- The finger grip of a fly reel's crank; it spins on a fixed pin while it is carried round.
- Datum: the seat at the pin's foot.
- Pin: 4.4 mm across and 16.4 mm long up to its head, which is 6.5 mm across and 1.6 mm high, in bright metal.
- At the foot, a cup 10.4 mm across inside and 1.2 mm deep surrounds the seat.
- Wet fingers must not slide off the end, and the pin's head must not scratch them.
- Up to 15 mm across. Keep it light: each gram here needs another opposite.
- It must still turn freely when soaked, or hot from a parked car.
- Side knocks of 50 N. Black.
- 300 a year, so no mould.

Low weight and dry running on metal make acetal the choice. The knob weighs about 1.6 g; in nickel silver it would be near 10 g and need that much more counterweight. It is flared and reamed on black rod, then domed and counterbored in a collet.

The body is 10 mm across, so its base turns inside the cup with 0.2 mm all round. The last 6 mm flare out to about 12 mm, which stops wet fingers from sliding off. The flare's edge is rounded to 0.7 mm.

The bore is 4.5 mm, giving 0.1 mm of play on the pin. Between the seat and the pin's head the knob measures 16 mm against 16.4 mm of pin. A rise of 40 °C lengthens it by only about 0.08 mm, so it stays free.

The pin's head lies in a counterbore 6.7 mm across and 1.7 mm deep, which leaves its dome at most about 0.5 mm proud. The thinnest wall of the body is 2.75 mm.

The part in CadQuery (millimetres):

```python
"""Knob."""

import math

import cadquery as cq

KNOB_D, KNOB_L, FLARE_D, FLARE_L, FLARE_R, KNOB_DOME = 10, 17.7, 12.6, 6, 0.7, 0.8  # the flare before its edge is rounded
KNOB_BORE = 4.5
KNOB_PLAY = 0.1
PIN_HEAD_D = 6.5
PIN_SEAT = 1.7

brim, neck = (FLARE_D / 2, KNOB_L - KNOB_DOME), (KNOB_D / 2, KNOB_L - FLARE_L)
dome_r = ((FLARE_D / 2) ** 2 + KNOB_DOME**2) / (2 * KNOB_DOME)
dome_mid = (FLARE_D / 4, KNOB_L - dome_r + math.sqrt(dome_r**2 - (FLARE_D / 4) ** 2))

outline = (
    cq.Workplane("XY")
    .moveTo(0, 0)
    .lineTo(KNOB_D / 2, 0)
    .lineTo(*neck)
    .tangentArcPoint(brim, relative=False)
    .threePointArc(dome_mid, (0, KNOB_L))
    .close()
)
section = cq.Sketch().face(outline.val()).vertices(">X").fillet(FLARE_R).reset()

knob = (
    cq.Workplane("XZ")
    .placeSketch(section)
    .revolve(360, (0, 0, 0), (0, 1, 0))
    .copyWorkplane(cq.Workplane("XY", origin=(0, 0, KNOB_L)))
    .pushPoints([(0, 0)])
    .cboreHole(KNOB_BORE, PIN_HEAD_D + 2 * KNOB_PLAY, PIN_SEAT)
)

result = knob
```
